- Guides the rotor of a direct-drive lift motor, 3000 rpm at most.
- Datum: the motor's upper mounting face; depths downward, mm.
- Two 6205 bearings (bore 25, width 15) at depths 1 to 16 and 47 to 62. The lower inner ring is fixed; the upper one must slide under a spring.
- Rotor bell: bore Ø26 from depth 62 to 101.5, then a recess Ø33 down to 107. The bell must not slip down off the shaft.
- Propeller: bore Ø20 from depth 107, 28 deep, to be centred.
- At depth 0 an M8 screw holds a cap that backs the spring.
- Loads: lift and torque go through the bell, not the shaft. The shaft sees 150 N of spring pull and about 60 N m of bending at the lower bearing when the craft tilts quickly.
- Damp air; weight matters.
- 240 a year.

Bearing seats need a hard, ground surface, so I turn the shaft from 42CrMo4, grind the seats and nickel-plate against damp. The coat is electroless, so that it builds evenly, and 0.01 mm thick. It adds 0.02 mm to a diameter, enough to make the upper ring grip, so I grind the seats 0.02 mm under the sizes below, which hold over the nickel.

The diameters grow downward, so both bearings go on from the top. The upper seat is 24.99 mm, letting that ring follow its spring. The lower is 25.01 mm and grips. The bell's seat is 26.06 mm, a 0.06 mm press fit. Below it a 32 × 5 mm collar catches the bell inside its recess. The last 18 mm is a 19.96 mm spigot that centres the propeller.

A 14 mm bore, 90 mm deep from the propeller end, takes out 154 × 90 mm³, or 0.11 kg. It stops 15 mm short of the M8 thread's drilled hole. At the lower bearing 60 N m over 1383 mm³ is 43 MPa, so the hollow section has plenty left. Overall length is 125 mm.

The part in FreeCAD (millimetres):

```python
"""Motor shaft."""

import FreeCAD as App
import Part
from FreeCAD import Vector

PITCH = {3: 0.5, 4: 0.7, 5: 0.8, 6: 1.0, 8: 1.25}
STACK_END = 62
BELL_END = 107
BEARING_BORE = 25
BEARING_W = 15
SEAT_TIGHT, SEAT_SLIDING = BEARING_BORE + 0.01, BEARING_BORE - 0.01  # k5 under the thrust bearing, g5 under the preloaded one
SHAFT_SEAT_D, SHAFT_PRESS, SHAFT_COLLAR_D, SHAFT_COLLAR, SHAFT_BORE, SHAFT_BORE_DEPTH = 26, 0.06, 32, 5, 14, 90
SPIGOT_D, SPIGOT_LEN, SHAFT_TAP = 20, 18, 16
DOWN = Vector(0, 0, -1)
UP = Vector(0, 0, 1)


def bore(d, depth, z=0, direction=DOWN):
    return Part.makeCylinder(d / 2, depth, Vector(0, 0, z), direction)


def tap_drill(size):
    return round(size - PITCH[size] + 0.01, 1)


def drill_depth(size, depth):
    return depth + 3 * PITCH[size]


def tapped(size, depth):
    """A blind metric thread, drilled three pitches deeper."""
    return bore(size, depth).fuse(bore(tap_drill(size), drill_depth(size, depth)))


def revolved(profile):
    """A body of revolution about z, from (radius, z) corners."""
    points = [Vector(r, 0, z) for r, z in profile]
    face = Part.Face(Part.makePolygon(points + points[:1]))
    return face.revolve(Vector(0, 0, 0), UP, 360)


def shaft_profile():
    r, tight, seat, collar, spigot = SEAT_SLIDING / 2, SEAT_TIGHT / 2, (SHAFT_SEAT_D + SHAFT_PRESS) / 2, SHAFT_COLLAR_D / 2, SPIGOT_D / 2 - 0.02
    under, end = SHAFT_COLLAR + 0.5 - BELL_END, -BELL_END - SPIGOT_LEN
    upper = [(r - 0.8, 0), (r, -0.8), (r, BEARING_W + 3 - STACK_END), (tight, BEARING_W + 1 - STACK_END), (tight, -STACK_END - 1), (seat, -STACK_END - 3), (seat, under), (collar, under)]
    lower = [(collar, under - SHAFT_COLLAR), (spigot, under - SHAFT_COLLAR), (spigot, end + 1), (spigot - 1, end)]
    return upper, lower


upper, lower = shaft_profile()
end = lower[-1][1]
part = revolved([(0, 0), *upper, *lower, (0, end)])
part = part.cut(tapped(8, SHAFT_TAP))
part = part.cut(bore(SHAFT_BORE, SHAFT_BORE_DEPTH, end, UP))

result = part
Part.show(result)
```
